Someone with no training drops a sample tube into a drone and later lifts it out by hand. This holder keeps the tube in place between those moments.

- Tube: 20 mm diameter, 100 mm long, up to 100 g, lying along the aircraft.
- Two soft foam cradles grip it. Each is 15 mm long, 35.7 mm wide and 22 mm high, centred 36 mm either side of the middle. They hold the tube's axis 13 mm above the surface they are bonded to.
- The holder is bonded on a flat plywood tray.
- Room on the tray: 48 mm wide, 120 mm long, and 31 mm high to the closed hatch.
- Access is from above only.
- Flight load: 2.5 g.
- Quantity: two a year.

The foam does the gripping, so the holder is an open tray that keeps the cradles upright and the tube from sliding out. At 2.5 g the tube pulls with only 2.5 N, and 2 mm walls are ample.

Outside it measures 40 × 114 × 20 mm. The 36 × 110 mm inside takes the cradles with 0.15 mm of glue a side and leaves 5 mm beyond each end of the tube.

Fingers are the harder requirement. A notch 30 mm wide cuts both long walls right down to the floor, between the cradles, so thumb and finger can get hold of the tube's lower half. The floor stays whole for bonding.

PA12 powder printing makes the box in one piece without a mould, and the nylon doesn't chip when a tube knocks it.

The model, in build123d:

```python
"""Sample holder."""

from build123d import *

CUT = Mode.SUBTRACT
SAMPLE_BOX = (40, 114, 20)
SAMPLE_WALL, FINGER_W = 2, 30


def rounded_face(plane, centre, width, height, radius):
    with BuildSketch(plane) as section:
        with Locations(centre):
            RectangleRounded(width, height, radius)
    return section.sketch


SAMPLE_ROOM = [side - 2 * SAMPLE_WALL for side in SAMPLE_BOX[:2]]

with BuildPart() as holder:
    extrude(rounded_face(Plane.XY, (0, 0), *SAMPLE_BOX[:2], 4), amount=SAMPLE_BOX[2])
    extrude(rounded_face(Plane.XY.offset(SAMPLE_WALL), (0, 0), *SAMPLE_ROOM, 2), amount=SAMPLE_BOX[2], mode=CUT)
    notch = rounded_face(Plane.YZ, (0, SAMPLE_WALL + SAMPLE_BOX[2]), FINGER_W, 2 * SAMPLE_BOX[2], 4)  # down to the floor
    extrude(notch, amount=SAMPLE_BOX[0], both=True, mode=CUT)

result = holder.part
```
